At each end of a robot slide's travel an inductive switch must notice the slide's edge before it meets the buffer; this part holds that switch. It is fixed to a stop plate 15 mm thick along the travel and 105 mm high, whose outer edge lies 3 mm outside the slide's edge. From the stop's inner face the switch's axis is 60 mm along the travel, level with the middle of the slide's thickness; the switch is M12 × 1, weighs 25 g, points square at the slide's edge and needs a gap of 2 mm that can be set, while a cover leaves 48 mm beside the slide. Yearly need: 120.

A 25 g switch asks for position, not strength. A flat bar welded to the stop's outer edge is already 3 mm clear of the passing slide, so it needs no bend.

I cut it by laser from 6 mm S235, 90 by 30 mm. The first 15 mm cover the stop's full thickness for the weld. The hole follows 60 mm past the stop's inner face, and 15 mm remain beyond its centre. That leaves 9 mm of steel at the end and 9 mm above and below the thread.

The hole is drilled in a jig and tapped M12 × 1. Six millimetres give six turns, enough to hold the switch with thread locker. Turning the switch sets the gap by 1 mm a turn, so no slot or second bracket is needed.

CAD program (FreeCAD, mm):

```python
"""Switch arm. From a stop's inner face along the slide's edge."""

import FreeCAD as App
import Part
from FreeCAD import Vector

BOOM_BUFFER_H = 30
SWITCH_D = 12
BOOM_OVERRUN = 30
SWITCH_ARM = (90, 30, 6)
STOP_T = 15

long, high, t = SWITCH_ARM
arm = Part.makeBox(long, high, t, Vector(-STOP_T, -high / 2, -t / 2))
bore = Part.makeCylinder(SWITCH_D / 2, t + 2, Vector(BOOM_BUFFER_H + BOOM_OVERRUN, 0, -t / 2 - 1))
arm = arm.cut(bore)

result = arm
Part.show(result)
```
